A stove's door handle is a wire coil clamped along an M8 stud. This piece joins the coil to the door's lever.

- The lever ends in a round stem, 12 mm across, with the stud screwed into its end.
- The stud must not unscrew when the handle is twisted.
- The coil's first turn has a 15.5 mm bore and is wound from 3.5 mm wire. It must be centred on the stud and bear squarely.
- The user pulls sideways on the grip with up to 60 N.
- It is next to a hot door, in view and touched by fingers, so no sharp edges.

Needed: 2,500 a year.

The stud needs a lock nut and the coil needs a seat, and one turned piece can be both. It is threaded M8 right through its solid part. Screwed down the stud, it jams on the end of the lever and locks the thread.

A socket 12.5 across and 10 deep covers the end of the stem, so the joint is hidden. The body is 16 across, which leaves 1.75 of wall there. At the other end a collar 21 across takes the coil's first turn, whose wire is centred on a 19 mm circle. A nose 15 across and 5 long enters the coil with 0.25 a side.

I turn it from stainless 303 bar, which cuts and taps freely. The outer rims are chamfered 0.6, and it is polished.

CAD program (CadQuery, mm):

```python
"""Ferrule. Screwed down on the lever's end, it locks the stud there."""

import cadquery as cq

STEM_D = 12
FERRULE_D, FERRULE_L, FERRULE_SOCKET, COLLAR_D, COLLAR_L, NOSE = 16, 22, 10, 21, 6, 5
WIRE_D = 3.5
COIL_R = (9.5, 15.5)
EDGE = 0.6
FERRULE_NOSE_D = 2 * COIL_R[0] - WIRE_D - 0.5
FERRULE_BORE = STEM_D + 0.5
THREAD_D = 8

collar = (
    cq.Workplane("XY", origin=(0, 0, FERRULE_L - COLLAR_L))
    .circle(COLLAR_D / 2)
    .extrude(COLLAR_L)
    .edges("%CIRCLE")
    .chamfer(EDGE)
)
nose = (
    cq.Workplane("XY", origin=(0, 0, FERRULE_L))
    .circle(FERRULE_NOSE_D / 2)
    .extrude(NOSE)
    .faces(">Z")
    .edges()
    .chamfer(EDGE)
)
ferrule = (
    cq.Workplane("XY")
    .circle(FERRULE_D / 2)
    .extrude(FERRULE_L)
    .faces("<Z")
    .edges()
    .chamfer(EDGE)
    .union(collar)
    .union(nose)
    .faces("<Z")
    .workplane(origin=(0, 0, 0))
    .cboreHole(THREAD_D, FERRULE_BORE, FERRULE_SOCKET)
)

result = ferrule
```
